This hub joins a centrifuge's aluminium rotor shell to the motor's spindle. Users lift the rotor off, wash it and autoclave it at 121 °C. Heights count from where the spindle's cone is 19 mm across.
- Spindle: 20 mm shank, cone of 25° half angle, then a 9.96 mm guide up to 18 mm. Its M8 thread ends at 29.5 mm.
- A 3 mm drive pin, 24 mm long, crosses the spindle at 3 mm.
- Shell: 3 mm floor with an 18 mm centre hole, underside at 18 mm. Three 5 mm rivets at 22 mm radius join it to the hub.
- Hand nut: 18 mm flange, seated at 21.5 mm, clamping with about 1,250 N. It must not squeeze the shell.
- If the rotor is set down on the pin instead of over it, the nut must not start.
- Below the shell there is room to 48 mm radius.
- 14,000 rpm; 4,000 a year.

A rotor perched on its drive pin would be dangerous at 14,000 rpm, and the hub's lower end prevents it. A skirt reaches 4 mm below the datum. Set down on the pin, whose top is at 4.5 mm, it lifts the rotor by 8.5 mm. The hub's top then stands at 30 mm, above the end of the thread, and the nut finds nothing to grip. Without the skirt, 3.5 mm of thread would still show.

Set down properly, the pin enters a slot 3.5 mm wide, which ends 1 mm above it. Only the cone then carries the hub.

The 60 mm flange, 4 mm thick, takes the rivets. A 17.96 mm spigot centres the shell and stands 0.5 mm above its floor, so the nut presses on the hub alone.

The hub is turned from 6061-T6, with slot and rivet holes milled afterwards. It expands with the aluminium shell in the autoclave.

The model, in build123d:

```python
"""Rotor hub."""

import math
from build123d import *

UP = (Align.CENTER, Align.CENTER, Align.MIN)


def tan(degrees):
    return math.tan(math.radians(degrees))


def polar(radius, degrees):
    return radius * math.cos(math.radians(degrees)), radius * math.sin(math.radians(degrees))


SPINDLE_D = 20
HUB_Z = 185
CONE_D = 19
CONE_ANGLE = 25
GUIDE_D = 10
PIN_HOLE = 3
ROTOR_Z = 206
SHELL_T = 3
SHELL_HOLE = 18
RIVETS, RIVET_D, HUB_FLANGE_D, HUB_FLANGE_T = [polar(22, a) for a in (100, 220, 340)], 5, 60, 4
NUT_Z = ROTOR_Z + 0.5


def turned(profile):
    """A round body from its half section, as (radius, z)."""
    with BuildPart() as part:
        with BuildSketch(Plane.XZ):
            Polygon(*profile, align=None)
        revolve(axis=Axis.Z)
    return part.part


def on_cone(d):
    """The place at which the rotor's seat is d across, from the hub's origin."""
    return d / 2, (CONE_D - d) / 2 / tan(CONE_ANGLE)


HUB_H, HUB_D, HUB_SEAT = NUT_Z - HUB_Z, 26, ROTOR_Z - SHELL_T - HUB_Z
HUB_SKIRT = 4  # a rotor that perches on the drive pin stands too high for its nut to start
HUB_SLOT = PIN_HOLE + 0.5, HUB_SKIRT + 5.5
HUB_OUTSIDE = [(HUB_D / 2, -HUB_SKIRT), (HUB_D / 2, HUB_SEAT - HUB_FLANGE_T - 2), (HUB_D / 2 + 2, HUB_SEAT - HUB_FLANGE_T), (HUB_FLANGE_D / 2, HUB_SEAT - HUB_FLANGE_T),
               (HUB_FLANGE_D / 2, HUB_SEAT), (SHELL_HOLE / 2 - 0.02, HUB_SEAT), (SHELL_HOLE / 2 - 0.02, HUB_H)]
HUB_BORE = [(SPINDLE_D / 2 + 0.25, -HUB_SKIRT), on_cone(SPINDLE_D + 0.5), on_cone(GUIDE_D), (GUIDE_D / 2, HUB_H)]

with BuildPart() as part:
    add(turned([*HUB_OUTSIDE, *HUB_BORE[::-1]]))
    with Locations((0, 0, -HUB_SKIRT)):
        Box(HUB_SLOT[0], HUB_D + 2, HUB_SLOT[1], align=UP, mode=Mode.SUBTRACT)
    with Locations([(*p, HUB_H) for p in RIVETS]):
        Hole(RIVET_D / 2 + 0.05)

result = part.part
```
